Please design the body of a small air gripper. It is the cylinder, the mount and the finger's hinge bracket. We need 1,500 a year.

Datum: the mounting face on the barrel's axis; up is toward the air fitting, rear is the closing side.

- Host: 20 mm split clamp above the face, or two M4 screws 38 apart from below. M5 fitting, 4 mm stud, on top at +20.
- Jet screw: M5, 3 long, its 6.5 head under the cylinder's floor at +12.
- Piston: 16 mm seal with 16.8 free lip, loaded from below; stroke 3.6.
- Guide plug: 16.9 across, underside at −14, two barbs 17.9 across seated at −12.5, rear key 4.8 wide, 2 high.
- Finger: 20 wide, on a 3 × 28 dowel 7 behind the axis at −19. It enters from the rear, reaches 5.7 ahead of the axis, and stops against a face at −14.

Loads: 8 bar; 1.5 kN down on the dowel; 100 N sideways on the finger at −48.

One piece has to seal air and hold a hinge true to a stop, so I cut it whole from 6061-T6 bar: turned at both ends, milled, then hard anodised for the seal and the finger to run on.

The barrel is turned to 19.95 mm, which leaves the coat room inside a 20 mm clamp. Its wall round the bore is nearly 2 mm; 8 bar stresses that by only about 3 MPa. A 17 mm mouth lets the seal's 16.8 mm lip pass the plug's groove, and a 30° cone then closes it into the bore.

The cheeks are 3.9 mm thick. The sideways push bends them with about 80 MPa at the root. Each takes 760 N from the dowel, about 70 MPa in the hole. One hole is reamed 2.98 mm to grip the dowel, the other 3.03 mm to let it through. Both are placed from the cavity's roof in a zone of 0.08 mm, because that distance sets the finger's closed angle.

CAD program (FreeCAD, mm):

```python
"""Body."""

import math
import FreeCAD as App
import Part
from FreeCAD import Vector

HINGE_Y, HINGE_Z = 7, -19
EDGE = 0.3
PIN_PRESS_D = 2.98  # the left cheek, reamed and kept bare: 0.01 to 0.03 tight on an m6 dowel
PIN_SLIP_D = 3.03  # the right cheek, kept bare: the hinge pin slides through it on its way in
PIN_SINK_D = 3.7
CLAMP_D, CLAMP_PLAY = 20, 0.05  # the barrel fits a 20 mm split clamp: 20 0/-0.05 over its hard coat
BARREL_D, BARREL_L, BARREL_CHAMFER = CLAMP_D - CLAMP_PLAY, 20, 1
FLANGE_L, FLANGE_T, FLANGE_R = 50, 10, 3
DEPTH = 22
HEAD_W, HEAD_Z = 28, -23.5
HEAD_R, CHEEK_R = 5, 4
EAR_HOLE_D, EAR_PITCH = 4.5, 38  # ISO 273 clearance for M4
EAR_SINK_D, EAR_SINK_DEPTH = 8, 4.4  # DIN 974 counterbore for an ISO 4762 M4 head
CAVITY_W, CAVITY_Z, CAVITY_R = 20.2, -14, 2.25  # room for the heel, open to the rear
CAVITY_Y = -7.5  # its round corners must clear the heel, which trims the head's lower edge by 0.2
BORE_D, FLOOR_Z = 16, 12
MOUTH_D = 17  # the piston's way in, which scallops the underside of the front wall
MOUTH_ARC = 270  # of its lead-in chamfer, which ends at the front wall
CONE_Z, CONE_ANGLE = -3.3, 30  # lead-in for the seal
CONE_L = (MOUTH_D - BORE_D) / 2 / math.tan(math.radians(CONE_ANGLE))
CATCH_D, CATCH_W, CATCH_Z = 18.2, 1.85, -12.5  # groove for the plug's barbs
KEYWAY_W, KEYWAY_DEPTH = 5, 2.3  # through the rear wall: clocks the plug, and stops it 0.3 past its click
PORT_D = 5
PORT_SINK_D = 5.3
PORT_L = BARREL_L - FLOOR_Z

ORIGIN, UP, DOWN = Vector(0, 0, 0), Vector(0, 0, 1), Vector(0, 0, -1)


def rounded_outline(*corners):
    """A face through right-angled corners (point, radius)."""
    rounds = []
    for i, (point, radius) in enumerate(corners):
        before = (corners[i - 1][0] - point).normalize() * radius
        after = (corners[(i + 1) % len(corners)][0] - point).normalize() * radius
        middle = point + (before + after) * (1 - math.sqrt(0.5))
        rounds.append((point + before, middle, point + after))
    edges = []
    for i, (start, middle, end) in enumerate(rounds):
        edges.append(Part.LineSegment(rounds[i - 1][2], start).toShape())
        if corners[i][1]:
            edges.append(Part.Arc(start, middle, end).toShape())
    return Part.Face(Part.Wire(edges))


def half_section(*points):
    """A face through points (diameter, z), to revolve about z."""
    corners = [Vector(0, d / 2, z) for d, z in points]
    return Part.Face(Part.makePolygon(corners + corners[:1]))


front, back, side = -DEPTH / 2, DEPTH / 2, HEAD_W / 2

# Head: side view with broken cheek edges, then the two rounded front uprights
head = rounded_outline(
    (Vector(-side, front, -EDGE), 0),
    (Vector(-side, front, HEAD_Z), HEAD_R),
    (Vector(-side, back, HEAD_Z), CHEEK_R),
    (Vector(-side, back, -EDGE), 0),
).extrude(Vector(HEAD_W, 0, 0))
head = head.makeChamfer(EDGE, [e for e in head.Edges if e.BoundBox.XLength < 0.01])
uprights = rounded_outline(
    (Vector(-side, front, 0), HEAD_R),
    (Vector(side, front, 0), HEAD_R),
    (Vector(side, back, 0), 0),
    (Vector(-side, back, 0), 0),
).extrude(Vector(0, 0, HEAD_Z))
head = head.common(uprights)

# Flange with its two ears
flange = rounded_outline(
    (Vector(-FLANGE_L / 2, front, 0), FLANGE_R),
    (Vector(FLANGE_L / 2, front, 0), FLANGE_R),
    (Vector(FLANGE_L / 2, back, 0), FLANGE_R),
    (Vector(-FLANGE_L / 2, back, 0), FLANGE_R),
).extrude(Vector(0, 0, -FLANGE_T))
flange = flange.makeChamfer(EDGE, [e for e in flange.Edges if e.BoundBox.ZLength < 0.01])
for x in (-EAR_PITCH / 2, EAR_PITCH / 2):
    ear = Vector(x, 0, -FLANGE_T)
    flange = flange.cut(Part.makeCylinder(EAR_HOLE_D / 2, FLANGE_T, ear))
    flange = flange.cut(Part.makeCylinder(EAR_SINK_D / 2, EAR_SINK_DEPTH, ear))

# Barrel
barrel = Part.makeCylinder(BARREL_D / 2, BARREL_L)
barrel = barrel.makeChamfer(BARREL_CHAMFER, [e for e in barrel.Edges if e.CenterOfMass.z > BARREL_L - 0.01])
body = head.fuse(flange).fuse(barrel).removeSplitter()

# Cavity between the cheeks, with a lead-in at the rear
cavity = rounded_outline(
    (Vector(-CAVITY_W / 2, CAVITY_Y, CAVITY_Z), CAVITY_R),
    (Vector(CAVITY_W / 2, CAVITY_Y, CAVITY_Z), CAVITY_R),
    (Vector(CAVITY_W / 2, back + CAVITY_R, CAVITY_Z), 0),
    (Vector(-CAVITY_W / 2, back + CAVITY_R, CAVITY_Z), 0),
).extrude(Vector(0, 0, HEAD_Z - CAVITY_Z))
body = body.cut(cavity)
rear = Part.Face(Part.makePolygon([
    Vector(-CAVITY_W / 2, back - EDGE, CAVITY_Z),
    Vector(CAVITY_W / 2, back - EDGE, CAVITY_Z),
    Vector(CAVITY_W / 2 + EDGE, back, CAVITY_Z),
    Vector(-CAVITY_W / 2 - EDGE, back, CAVITY_Z),
    Vector(-CAVITY_W / 2, back - EDGE, CAVITY_Z),
]))
body = body.cut(rear.extrude(Vector(0, 0, HEAD_Z - CAVITY_Z)))

# Mouth, lead-in and cylinder bore
bore = half_section((0, HEAD_Z), (MOUTH_D, HEAD_Z), (MOUTH_D, CONE_Z), (BORE_D, CONE_Z + CONE_L), (BORE_D, FLOOR_Z), (0, FLOOR_Z))
body = body.cut(bore.revolve(ORIGIN, UP, 360))
lead_in = half_section((MOUTH_D - 2 * EDGE, CAVITY_Z), (MOUTH_D + 2 * EDGE, CAVITY_Z), (MOUTH_D - 2 * EDGE, CAVITY_Z + 2 * EDGE))
body = body.cut(lead_in.rotated(ORIGIN, UP, -MOUTH_ARC / 2).revolve(ORIGIN, UP, MOUTH_ARC))

# Groove and keyway for the plug
body = body.cut(Part.makeCylinder(CATCH_D / 2, CATCH_W, Vector(0, 0, CATCH_Z)))
body = body.cut(Part.makeBox(KEYWAY_W, back, KEYWAY_DEPTH, Vector(-KEYWAY_W / 2, 0, CAVITY_Z)))

# Air port, countersunk at both ends
body = body.cut(Part.makeCylinder(PORT_D / 2, PORT_L, Vector(0, 0, FLOOR_Z)))
body = body.cut(Part.makeCone(PORT_SINK_D / 2, 0, PORT_SINK_D / 2, Vector(0, 0, BARREL_L), DOWN))
body = body.cut(Part.makeCone(PORT_SINK_D / 2, 0, PORT_SINK_D / 2, Vector(0, 0, FLOOR_Z), UP))

# Hinge holes in the cheeks
for way, d in ((1, PIN_SLIP_D), (-1, PIN_PRESS_D)):
    hinge, inward = Vector(way * side, HINGE_Y, HINGE_Z), Vector(-way, 0, 0)
    body = body.cut(Part.makeCylinder(d / 2, side, hinge, inward))
    body = body.cut(Part.makeCone(PIN_SINK_D / 2, 0, PIN_SINK_D / 2, hinge, inward))

result = body.removeSplitter()
Part.show(result)
```
